Each of a survey drone's two slide-in battery packs is a flat lid, 167 x 88.4 mm, with everything mounted on it, and needs a cover that protects lithium cells from knocks and slows a fire. From the lid's inner face (z = 0) and front end (x = 0), it must clear a cell block 143 x 72 x 51 mm high that starts at x = 15.5 and swells with age, leave open a socket 34 mm wide and 14 mm high at the front end, and show four charge lamps, 1.7 x 3.2 mm, 6 mm apart across x = 9, whose tips reach z = 56.2. The cover must also mark the gauge's touch button, in line with the lamps and 19 mm from the middle of their row. Its rim is welded to the lid by ultrasound, round a lip on the lid that is 1.5 mm high and has 0.1 mm of play. The lid's long edges run in rails and must stay free by 2.5 mm, users pull the pack out by its rear end with wet or gloved hands, and the yearly need is 40,000.

A deep box that is open toward the lid suits injection moulding, and the cells call for a flame-retardant grade, so I use PC-ABS V0.

The box is 167 x 83 mm, which leaves 2.7 mm of lid free for the rail on each side, and 56.5 mm high. With 1.6 mm walls and 1 degree of draft, about 3 mm stays free beside the cells and 3.9 mm above them for swelling. The outer edges are bevelled over the last 4 mm, where a dropped pack lands first. Flat faces of PC-ABS weld poorly by ultrasound, so a pointed ridge, 0.5 mm high and 0.6 mm wide, runs along the middle of the rim and melts first. It stops 0.8 mm short of the socket's notch on each side.

The socket gets a notch 36.4 mm wide at the lid and 14.5 mm high in the front wall. Its sides lean 3 degrees, so the mould's halves can shut against each other there without a slide. The lean narrows the notch to 34.9 mm at the socket's top, which leaves 0.47 mm on each side; a notch 35.6 mm wide at the lid would leave 0.07 mm, less than the parts will vary. Above the socket 0.5 mm stays free: if the socket touches there, the rim can't close on the lid. Four 2.5 x 4 mm windows take the tips of the lamps, with 0.4 mm round each; windows of 2 x 3.5 mm would leave only 0.15 mm. A panel 40 x 7 mm, sunk 0.4 mm, frames them and leaves a small disc standing for the touch button. Near the rear end stands a hollow ridge, 6 mm high, 12 mm long and 50 mm across, with the same 1.6 mm wall, which makes the case 62.5 mm high there. Fingers pull on its front side. Grooves 0.4 mm deep would only roughen the surface: a wet or gloved finger can't hook into them. The ridge comes out of the mould in the same direction as the box, so it needs no slide either.

The part in build123d (millimetres):

```python
"""Battery case. Here the lid's inner face lies at z = 2 and its front end at x = -83.5; y = 0 is the middle."""

import math
from build123d import *

CUT = Mode.SUBTRACT
WALL, DRAFT = 2, 1  # WALL only sets the fillets; the case's own wall is PACK_WALL
CORNER_R = WALL / 2
SHUT_OFF = 3
PACK_L = 167
PACK_H = 83
PACK_T = 58.5
PACK_LID = 2
PACK_WALL = 1.6
PLUG = (30, 10)
PLUG_RISE = 9
GRIP = (12, 50, 6)  # length, width and height of the ridge by which the pack is pulled out
WELD_RIDGE = (0.6, 0.5)  # width and height


def tan(degrees):
    return math.tan(math.radians(degrees))


def rect(x0, y0, x1, y1, radius=0):
    return [(x0, y0, radius), (x1, y0, radius), (x1, y1, radius), (x0, y1, radius)]


def centred(width, height, radius=0, at=(0, 0)):
    return rect(at[0] - width / 2, at[1] - height / 2, at[0] + width / 2, at[1] + height / 2, radius)


def turning(corners):
    """For each corner, counter-clockwise: its place, its radius and the directions into it and out of it."""
    if sum(a[0] * b[1] - a[1] * b[0] for a, b in zip(corners, [*corners[1:], corners[0]])) < 0:
        corners = corners[::-1]
    points = [Vector(c[0], c[1]) for c in corners]
    return [(p, c[2] if len(c) > 2 else 0, (p - points[k - 1]).normalized(), (points[(k + 1) % len(points)] - p).normalized())
            for k, (p, c) in enumerate(zip(points, corners))]


def inset(corners, by):
    """The same outline, moved inward."""
    moved = []
    for p, radius, a, b in turning(corners):
        q = p + (Vector(-a.Y, a.X) + Vector(-b.Y, b.X)) * (by / (1 + a.dot(b)))
        moved.append((q.X, q.Y, max(radius - math.copysign(1, a.cross(b).Z) * by, 1) if radius else 0))
    return moved


def outline(corners, plane=Plane.XY):
    """A sketch through corners (u, v) or (u, v, radius)."""
    arcs = []
    for p, radius, a, b in turning(corners):
        half = math.acos(max(-1, min(1, a.dot(b)))) / 2
        reach = radius * math.tan(half)
        arcs.append((p - a * reach, p + (b - a).normalized() * radius * (1 / math.cos(half) - 1), p + b * reach) if reach > 1e-6 else (p, p, p))
    edges = []
    for (start, middle, end), (following, _, _) in zip(arcs, [*arcs[1:], arcs[0]]):
        if (end - start).length > 1e-6:
            edges.append(Edge.make_three_point_arc(start, middle, end))
        if (following - end).length > 1e-6:
            edges.append(Edge.make_line(end, following))
    return Face(Wire(edges)).transform_shape(plane.reverse_transform)


def drafted(corners, start, end, angle=0, plane=Plane.XY):
    """An outline extruded from start to end along the plane's normal, narrowing by the draft angle."""
    base, way = plane.offset(start), plane.z_dir * math.copysign(1, end - start)
    solid = Solid.extrude(outline(corners, base), plane.z_dir * (end - start))
    walls = [f for f in solid.faces() if abs(f.normal_at().dot(way)) < 0.5]
    return solid.draft(walls, Plane(base.origin, z_dir=way), angle) if angle else solid


def level_edges(shape, z):
    return [edge for edge in shape.edges() if all(abs(edge.position_at(u).Z - z) < 1e-3 for u in (0, 0.5, 1))]


def rounded(solid, *levels, radius=CORNER_R):
    """The room in a shell, with its edges at these heights filleted."""
    return solid.fillet(radius, [edge for z in levels for edge in level_edges(solid, z)])


def pack_shell(wall=0):
    bevel = 4 - wall / 2
    plan = inset(centred(PACK_L, PACK_H, 6), wall)
    return [drafted(plan, PACK_LID, PACK_T - wall - bevel, DRAFT),
            drafted(inset(plan, (PACK_T - wall - bevel - PACK_LID) * tan(DRAFT)), PACK_T - wall - bevel, PACK_T - wall, 40)]


def pack_room():
    walls, bevel = pack_shell(PACK_WALL)
    return rounded((walls + bevel).solid(), *[face.center().Z for face in bevel.faces().filter_by(Plane.XY)])


def pack_notch():
    return drafted(centred(8, PLUG[0] + 6.4, at=(-PACK_L / 2, 0)), PACK_LID, PLUG_RISE + PLUG[1] / 2 + 2.5, SHUT_OFF)


def grip_ridge(wall=0):
    """The ridge by which the pack is pulled out; with a wall, the room in it."""
    length, width, height = GRIP
    plan, top = inset(centred(length, width, 4, (PACK_L / 2 - 18, 0)), wall), PACK_T + height - wall
    return rounded(drafted(plan, PACK_T - wall, top, DRAFT), top)


def weld_ridge():
    """The pointed ridge along the rim, as moulded: it reaches below the lid's inner face until it melts. It leaves out the socket's notch."""
    width, height = WELD_RIDGE
    plan, tip = centred(PACK_L, PACK_H, 6), PACK_LID - height
    outside, inside = (drafted(inset(plan, (PACK_WALL - side * width) / 2), PACK_LID, tip, side * 30) for side in (1, -1))
    return outside - [inside, drafted(centred(12, PLUG[0] + 8, at=(-PACK_L / 2, 0)), PACK_LID, tip)]


with BuildPart() as case:
    add(pack_shell())
    add(grip_ridge())
    add(pack_room(), mode=CUT)
    add(grip_ridge(PACK_WALL), mode=CUT)
    add(pack_notch(), mode=CUT)
    add(weld_ridge())
    with BuildSketch(Plane.XY.offset(PACK_T)):  # windows for the charge lamps
        with Locations((9 - PACK_L / 2, 0)), GridLocations(0, 6, 1, 4):
            RectangleRounded(2.5, 4, 0.5)
    extrude(amount=-PACK_WALL, mode=CUT)
    with BuildSketch(Plane.XY.offset(PACK_T)):
        with Locations((9 - PACK_L / 2, -6)):  # the gauge's panel, round its touch button
            SlotOverall(40, 7, rotation=90)
        with Locations((9 - PACK_L / 2, -19)):
            Circle(2.4, mode=CUT)
    extrude(amount=-0.4, mode=CUT)

result = case.part
```
